We need a cross member for the welded frame of a rail turntable. It stands upright at x = 565 mm from the centre, runs from skirt to skirt (inner radius 1,235) and supports a seam of the deck. Heights are from the top of the frame's bottom plate; the deck's underside is at 135.

Two box girders run along x, centred at y = ±220. Each has 12 mm webs at y = ±170 and ±270, 60 high, and a flange 140 wide from 60 to 75. On each flange lies a trough of 5 mm sheet, 80 wide at its floor inside, with walls rising at 50 degrees to the deck.

Stringers butt against it at y = ±545 and ±900. Lifting ribs meet it near y = ±765, and each lifting eye, at y = ±828, takes 3.7 kN. A hundred a year, and the frame should need little measuring when it is tacked together.

The girders and troughs run through, so this plate has to straddle them. It is one piece of 12 mm S235, cut by laser, 2,190 mm long and 135 mm high, and painted with the frame.

At each girder web it has a slot from below, 12.6 mm wide and 30 mm high, half of the web. With a matching slot in the web's upper half, the plates drop into each other and set their own places and right angles. Above each girder a saddle, 140.6 mm wide, clears the flange and then follows the trough's walls, so the plate can be welded along them.

The cut-out is deep, but girder and trough fill it once welded. Just outside the girder 108 mm of height is left. Lifting bends it there, at y = 290, by 3.7 kN × 0.538 m = 2.0 kN m. On 12 × 108² / 6 = 23,330 mm³ that is about 85 MPa.

CAD program (build123d, mm):

```python
"""Middle cross rib, drawn lying flat: the frame's y runs along X, and the height above the bottom plate along Y."""

from math import radians, sqrt, tan
from build123d import *

TRACK_H = 20
HEIGHT = 425
DECK_D, DECK_T = 2500, 10
SKIRT_H, SKIRT_T, DECK_LIP = 165, 10, 5
DECK_R = DECK_D / 2
DECK_TOP = TRACK_H + HEIGHT
DECK_UNDER = DECK_TOP - DECK_T
FRAME_UNDER = DECK_TOP - SKIRT_H
SKIRT_R = DECK_R - DECK_LIP - SKIRT_T
TROUGH_Y = 220
TROUGH_FLOOR_W = 80
TROUGH_DEPTH = 65
TROUGH_T = 5
TROUGH_ANGLE = 50
TROUGH_FLOOR = DECK_TOP - TROUGH_DEPTH
TROUGH_UNDER = TROUGH_FLOOR - TROUGH_T
SLOPE = radians(TROUGH_ANGLE)
BOTTOM_T = 20
WEB_T = 12
SLOT_PLAY = 0.6
GIRDER_W, GIRDER_FLANGE_T, GIRDER_WEB_YS = 140, 15, (170, 270)
CROSS_MID_X = 565
GRID_Z = FRAME_UNDER + BOTTOM_T
GRID_H = DECK_UNDER - GRID_Z
WEB_H = TROUGH_UNDER - GIRDER_FLANGE_T - GRID_Z
FROM_FOOT = (Align.CENTER, Align.MIN)
CUT = Mode.SUBTRACT


def reach(offset):
    """Half the chord inside the skirt, that far from the centre."""
    return sqrt(SKIRT_R**2 - offset**2)


x = CROSS_MID_X

seat, heel = (GIRDER_W + SLOT_PLAY) / 2, TROUGH_FLOOR_W / 2 + TROUGH_T * tan(SLOPE / 2)
floor = TROUGH_UNDER - GRID_Z
saddle = [(seat, WEB_H), (seat, floor + (seat - heel) * tan(SLOPE)), (heel + (GRID_H - floor) / tan(SLOPE), GRID_H)]
with BuildPart() as plate:
    with BuildSketch():
        Rectangle(2 * reach(x + WEB_T / 2), GRID_H, align=FROM_FOOT)
        with GridLocations(2 * TROUGH_Y, 0, 2, 1):
            Polygon(*saddle, *[(-y, z) for y, z in saddle[::-1]], align=None, mode=CUT)
        with Locations(*[(side * y, 0) for side in (-1, 1) for y in GIRDER_WEB_YS]):
            Rectangle(WEB_T + SLOT_PLAY, WEB_H, mode=CUT)
    extrude(amount=WEB_T)

result = plate.part
```
